This piece hangs under two cross tubes of a spraying drone's landing gear and holds the fitting that a removable tank plugs down onto, plus a flow meter.

Datum: the fitting's vertical axis, y aft. The cross tubes are aluminium, 16 mm in diameter with a 2 mm wall, 415 mm long between the legs, at y −70 and +70, each with a vertical M3 bolt on the centreline. The fitting's flange lies against our underside, with M3 screws at y ±23. Its 20 mm round body passes up through us and must be free to float 3 mm every way. The flow meter hangs below on M3 screws at y 110 and 130.

If a full tank is dropped askew it lands here. It weighs 110 N, and lands with more. The place is wet with spray chemicals. 1,000 a year.

All the interfaces lie on one line and one level, so a flat laser-cut strip is enough, with no bends. I use 5052-H32 plate, which resists corrosion well, and anodise it.

The body's float sets the central hole: 20 + 2 × 3 = 26 mm. Round it the strip swells to an eye 45 mm wide, because a 16 mm strip would be cut in two. The rest stays 16 mm wide, with 8 mm fillets where it joins the eye.

I set the thickness by a full tank that is dropped, not just set down. A load of 110 N midway between tubes 140 mm apart gives 3.9 N m. Beside the hole 45 − 26 = 19 mm of width remains, and at 4 mm thick that would mean about 76 MPa, well under half of the yield of 193 MPa.

That would hold a tank set down askew, but not a dropped one. Under 110 N a 4 mm strip, stiffened by its eye, sags 0.71 mm and the tubes 0.53 mm, so a fall of only 10 mm multiplies the load by 1 + √(1 + 2 × 10 / 1.24) = 5.1. That is about 565 N and 390 MPa, twice the yield, and such a strip bends for good. So I make it 8 mm thick: the sag is then 0.62 mm and the load about 740 N, but the stress only 128 MPa. The fitting hangs 4 mm lower than under a 4 mm strip, so I ask its designer to let its body and probe reach 4 mm further up. The fitting and the meter take M3 × 12 screws, and the tubes M3 × 30 bolts. Their holes are less than half as wide as the strip is thick, so they are drilled, not laser-cut. A higher fall can still bend the strip, so check it after one.

The strip runs from y −78 to 138, just past the last screws at each end. All six screw holes are 3.4 mm.

The part in FreeCAD (millimetres):

```python
"""Keel."""

import FreeCAD as App
import Part
from FreeCAD import Vector

M3_CLEAR = 3.4  # drilled; too narrow to laser-cut through this thickness
LEG_Y = 70
KEEL_T = 8  # bears a full tank that falls 10 mm
KEEL_W = 16
KEEL_Y = (-78, 138)
KEEL_EYE_D = 45
COUPLING_SCREW_Y = 23
KEEL_HOLE = 26
METER_Y, METER_SCREW_DY = 120, 10
KEEL_SCREWS = [(0, y) for y in (-LEG_Y, LEG_Y, -COUPLING_SCREW_Y, COUPLING_SCREW_Y, METER_Y - METER_SCREW_DY, METER_Y + METER_SCREW_DY)]


def make_slot(y_min, y_max, width):
    """A plate with round ends, along y."""
    r = width / 2
    low, high = y_min + r, y_max - r
    wire = Part.Wire([
        Part.LineSegment(Vector(r, low, 0), Vector(r, high, 0)).toShape(),
        Part.Arc(Vector(r, high, 0), Vector(0, y_max, 0), Vector(-r, high, 0)).toShape(),
        Part.LineSegment(Vector(-r, high, 0), Vector(-r, low, 0)).toShape(),
        Part.Arc(Vector(-r, low, 0), Vector(0, y_min, 0), Vector(r, low, 0)).toShape(),
    ])
    return Part.Face(wire).extrude(Vector(0, 0, KEEL_T))


def make_keel():
    """Joins the two braces and carries the tank's coupling and the flow meter."""
    eye_y = (KEEL_EYE_D + 16) / 2
    keel = make_slot(KEEL_Y[0], KEEL_Y[1], KEEL_W)
    keel = keel.fuse(make_slot(-eye_y, eye_y, KEEL_EYE_D)).removeSplitter()

    # upright edges where the eye meets the bar
    corners = [
        e for e in keel.Edges
        if abs(e.CenterOfMass.z - KEEL_T / 2) < 0.01
        and abs(abs(e.CenterOfMass.x) - KEEL_W / 2) < 0.01
        and abs(e.CenterOfMass.y) < 40
    ]
    keel = keel.makeFillet(8, corners)

    holes = [Part.makeCylinder(KEEL_HOLE / 2, KEEL_T + 2, Vector(0, 0, -1))]
    for x, y in KEEL_SCREWS:
        holes.append(Part.makeCylinder(M3_CLEAR / 2, KEEL_T + 2, Vector(x, y, -1)))
    return keel.cut(holes)


result = make_keel()
Part.show(result)
```
